A robot's torso and arms, about 12 kg, stand on one turning spindle, and this part joins the torso's two upright plates to it. Measure from the spindle's axis and its top face, x forward. That face is a 68 mm flange with six M4 threads on a 58 mm circle, the first 30° from forward, and a raised centre 38 mm across, through which cables rise. The upright plates' outer faces are 110 mm apart, with M4 threads at x −66 and 34, 14.4 mm up. The plastic skin underneath is held by four M4 screws from below, at x −40 and 36, y ±36. Arms stretched forward with their loads put a pitching moment of 14 N m on the joint, and bumps may double it; the drive twists it by up to 17 N m. It stays dry. Twenty a year.

Fourteen newton metres on six screws at 58 mm pulls the worst one with 4 × 14/(6 × 0.058) = 160 N, or 320 N on a bump. The screws don't mind, but thin sheet would flex round the flange and the arms' tips would show it. So this is 3.04 mm 5052, laser cut and folded into a channel. Milling it from solid would waste most of the block.

The flanges, 25 mm high, stand outside the upright plates, whose faces are exactly 110 mm apart and locate them. Two M4 screws a side go straight in from outside. The channel is 124 mm long, which covers the spread of those screws.

A 38.25 mm hole fits over the spindle's raised centre, so the screws only clamp and don't have to centre the torso. Four clinch nuts take the skin's screws, whose inner ends nobody could hold once the skin is on. There is also an 18 x 52 mm opening toward the rear.

The model, in FreeCAD:

```python
"""Neck channel."""

import math
import FreeCAD as App
import Part
from FreeCAD import Vector

LEFT, RIGHT = 1, -1
SHELL_WALL = 1.6
TUB = ((297, 158, 118, 60, 94, 78, 34, 86, -166, -110), (314, 194, 144, 75, 116, 90, 36, 97, -174, -120), (343, 248, 178, 100, 142, 114, 40, 119, -184, -134),
       (381, 289, 199, 124, 165, 137, 44, 140, -192, -146), (408, 299, 202, 138, 171, 148, 46, 150, -196, -150), (431, 299, 202, 138, 171, 150, 46, 152, -197, -151),
       (452.5, 300, 203, 138, 172, 151, 46, 153, -198, -152))
TUB_FLOOR = TUB[0][0] + SHELL_WALL
DIMPLE = 3
STOUT = 3.04
CLEAR = {3: 3.4, 4: 4.5, 5: 5.5}
CLINCH_HOLE = 5.4
CHEEK_Y = 55  # outer face
CHANNEL_X, CHANNEL_Z, CHANNEL_SCREWS_X, CHANNEL_SCREW_Z = (-78, 46), TUB_FLOOR + DIMPLE, (-66, 34), 316
TUB_SCREWS = [(x, y) for x in (-40, 36) for y in (-36, 36)]
NECK_PCD = 58
NECK_PILOT = 38


def circle_points(diameter, count, start=0):
    return [(diameter / 2 * math.cos(a), diameter / 2 * math.sin(a)) for a in (math.radians(start + 360 * k / count) for k in range(count))]


def bores(points, way, diameter, depth):
    """Holes from each point, against way, to be subtracted."""
    return [Part.makeCylinder(diameter / 2, depth, point, way * -1) for point in points]


def flange(root, outward, rise, length, height, t):
    """A bend of radius t and its leg. root: the middle of the edge, on the outside face, where the bend begins; height: over that face, at a right angle."""
    def at(u, v):
        return root + outward * u + rise * v

    c = math.sqrt(0.5)
    profile = Part.Wire([
        Part.Arc(at(0, 0), at(2 * t * c, 2 * t * (1 - c)), at(2 * t, 2 * t)).toShape(),
        Part.LineSegment(at(2 * t, 2 * t), at(2 * t, height)).toShape(),
        Part.LineSegment(at(2 * t, height), at(t, height)).toShape(),
        Part.LineSegment(at(t, height), at(t, 2 * t)).toShape(),
        Part.Arc(at(t, 2 * t), at(t * c, t * (2 - c)), at(0, t)).toShape(),
        Part.LineSegment(at(0, t), at(0, 0)).toShape(),
    ])
    along = outward.cross(rise)
    return Part.Face(profile).translated(along * (-length / 2)).extrude(along * length)


NECK_SCREWS = circle_points(NECK_PCD, 6, 30)

t, (x0, x1) = STOUT, CHANNEL_X
up = Vector(0, 0, 1)
channel = Part.makeBox(x1 - x0, 2 * (CHEEK_Y - t), t, Vector(x0, -(CHEEK_Y - t), 0))
legs = []
holes = [Part.makeBox(18, 52, t, Vector(-61 - 18 / 2, -52 / 2, 0))]
for side in (LEFT, RIGHT):
    outward = Vector(0, side, 0)
    legs.append(flange(Vector((x0 + x1) / 2, side * (CHEEK_Y - t), 0), outward, up, x1 - x0, 25, t))
    holes += bores([Vector(x, side * (CHEEK_Y + t), CHANNEL_SCREW_Z - CHANNEL_Z) for x in CHANNEL_SCREWS_X], outward, CLEAR[4], t)
for points, diameter in (([(0, 0)], NECK_PILOT + 0.25), (NECK_SCREWS, CLEAR[4]), (TUB_SCREWS, CLINCH_HOLE)):
    holes += bores([Vector(x, y, t) for x, y in points], up, diameter, t)

channel = channel.fuse(legs).removeSplitter()
result = channel.cut(holes).removeSplitter()
Part.show(result)
```
